The lid closes the greased gear case of a robot vacuum's left wheel arm and swings with it, 23° down from ride height; from the pivot axis, x runs to the rear, y up and z outboard, and the case's rim at z = 13 mm follows arcs of 14.1 mm radius round the pivot and 17.5 mm round the axle at x = 51, with screw bosses at (48, ±19.2) and (19, 17.4). It holds the ends of two 2 mm pins, at x = 15 up to z = 12 and at x = 33 up to z = 15.6, both ±0.5, over gears that end at z = 8.4 and 12.9, and a 10.5 mm gear journal on the axle up to z = 15.2 that presses with up to 66 N; outboard, the arm pivots in an 8.2 mm bore in a wall at z = 15.5. A switch plunger at y = 20, z = 13.7, pressed in by 1.5 mm at ride height, must come free when the wheel has dropped about 16 mm; 200,000 lids are needed a year.

Three shafts and the pivot meet in this lid, so it is one stiff moulding of glass-filled PA6, in a two-part mould.

The plate is 1.5 mm thick, with a 1 mm lip inside the case's wall against grease. Bosses rise only where the pins need depth; their seats leave 0.7 mm over the ends for the pins' scatter. The journal's seat is 10.75 mm wide and ends at z = 15.8, clear of a gate mark on the gear. Its pressure is 66/(10.5 × 1.8) = 3.5 MPa, at a slow 87 rpm. An 8 mm trunnion turns in the wall, behind a 12 mm shoulder.

The plate's edge is also the switch's cam. It keeps a 20 mm radius for the first 11° of drop, then falls by 1.9 mm up to 23°. That is more than the 1.5 mm of press, so the switch surely opens, while small dips leave it closed.

CAD program (CadQuery, mm):

```python
"""Left arm lid. Its cam holds the drop switch pressed until the wheel hangs 16 mm out, so that sills and rugs don't stop the robot."""

import math
import cadquery as cq

DRAFT = 0.6
SMALL_CLEAR = 2.4
SMALL_BOSS = 4.8
ARM_DEPTH = 13
ARM_LID = 1.5
ARM_NOSE_R = 14.2
ARM_TAIL_R = 17.6
ARM_EARS = [(48, -19.2), (48, 19.2), (19, 17.4)]
TRUNNION_R = 4
CAM_R = 20
GEAR_JOURNAL = 10.5
GEAR_JOURNAL_END = 15.2
WHEEL_STAGES = [(0.5, 10, 50, 0.35), (0.6, 14, 46, 0.25), (0.8, 10, 35, 0.35)]
PIN_D = 2
PIN_L = 14
PIN_ROOM = 0.7
LEAD_IN = 0.4
GATE_ROOM = 0.6
ARM_PIN_Z = (-2, 1.6)
CASE_WALL = 1.5
WHEEL_SPANS = [m * (a + b) / 2 for m, a, b, _ in WHEEL_STAGES]
ARM_L = sum(WHEEL_SPANS)


def polar(r, bearing):
    return r * math.sin(math.radians(bearing)), -r * math.cos(math.radians(bearing))


def hole(d, at, z0, z1):
    return cq.Workplane("XY", origin=(*at, z0)).circle(d / 2).extrude(z1 - z0)


def seat(d, at, mouth, floor, lead=LEAD_IN):
    """A straight bore with a lead-in chamfer at its mouth."""
    return (
        cq.Workplane("XZ", origin=(*at, 0))
        .polyline([(0, mouth), (d / 2 + lead, mouth), (d / 2, mouth + lead), (d / 2, floor), (0, floor)])
        .close()
        .revolve(360, (0, 0, 0), (0, 1, 0))
    )


def arm_outline(z, inset=0):
    """Two circles and the tangents between them."""
    nose, tail = ARM_NOSE_R - inset, ARM_TAIL_R - inset
    lean = math.acos((nose - tail) / ARM_L)
    c, s = math.cos(lean), math.sin(lean)
    return (
        cq.Workplane("XY", origin=(0, 0, z))
        .moveTo(nose * c, -nose * s)
        .lineTo(ARM_L + tail * c, -tail * s)
        .threePointArc((ARM_L + tail, 0), (ARM_L + tail * c, tail * s))
        .lineTo(nose * c, nose * s)
        .threePointArc((-nose, 0), (nose * c, -nose * s))
        .close()
    )


ARM_PINS = [(WHEEL_SPANS[0], 0), (sum(WHEEL_SPANS[:2]), 0)]

axle, top = (ARM_L, 0), ARM_DEPTH + ARM_LID
cam = (
    cq.Workplane("XY", origin=(0, 0, ARM_DEPTH))
    .moveTo(*polar(12, 160))
    .lineTo(*polar(CAM_R, 170))
    .threePointArc(polar(CAM_R, 180), polar(CAM_R, 191))
    .lineTo(*polar(CAM_R - 1.9, 203))
    .lineTo(*polar(CAM_R - 2.4, 208))
    .lineTo(*polar(12, 216))
    .close()
    .extrude(ARM_LID)
)
ears = (
    cq.Workplane("XY", origin=(0, 0, ARM_DEPTH))
    .pushPoints(ARM_EARS)
    .circle(SMALL_BOSS / 2 - 0.1)
    .extrude(ARM_LID)
)
part = arm_outline(ARM_DEPTH, 0.15).extrude(ARM_LID).union(cam).union(ears)

# Lip that keeps the grease in, trunnion, bosses of pin and output gear
lip = (
    arm_outline(ARM_DEPTH - 1, CASE_WALL + 0.1).extrude(1)
    .cut(arm_outline(ARM_DEPTH - 1, CASE_WALL + 1.1).extrude(1))
)
pin_boss = (
    cq.Workplane(cq.Plane((*ARM_PINS[0], ARM_DEPTH), (1, 0, 0), (0, 0, -1)))
    .circle(2.5)
    .extrude(ARM_DEPTH - 8.5, taper=DRAFT)
)
part = (
    part.union(lip)
    .union(hole(12, (0, 0), top, top + 0.6))
    .union(hole(2 * TRUNNION_R, (0, 0), top, top + 3.4))
    .union(pin_boss)
    .union(hole(5, ARM_PINS[1], top, ARM_PIN_Z[1] + PIN_L + PIN_ROOM + 1))
    .union(hole(GEAR_JOURNAL + 3, axle, top, top + 2.2))
)

part = (
    part.cut(hole(5, (0, 0), ARM_DEPTH, top + 2))
    .cut(seat(GEAR_JOURNAL + 0.25, axle, ARM_DEPTH, GEAR_JOURNAL_END + GATE_ROOM))
)
for at, mouth, z in zip(ARM_PINS, (8.5, ARM_DEPTH), ARM_PIN_Z):
    part = part.cut(seat(PIN_D + 0.05, at, mouth, z + PIN_L + PIN_ROOM, 0.3))
for at in ARM_EARS:
    part = part.cut(hole(SMALL_CLEAR, at, 12, top))

result = part
```
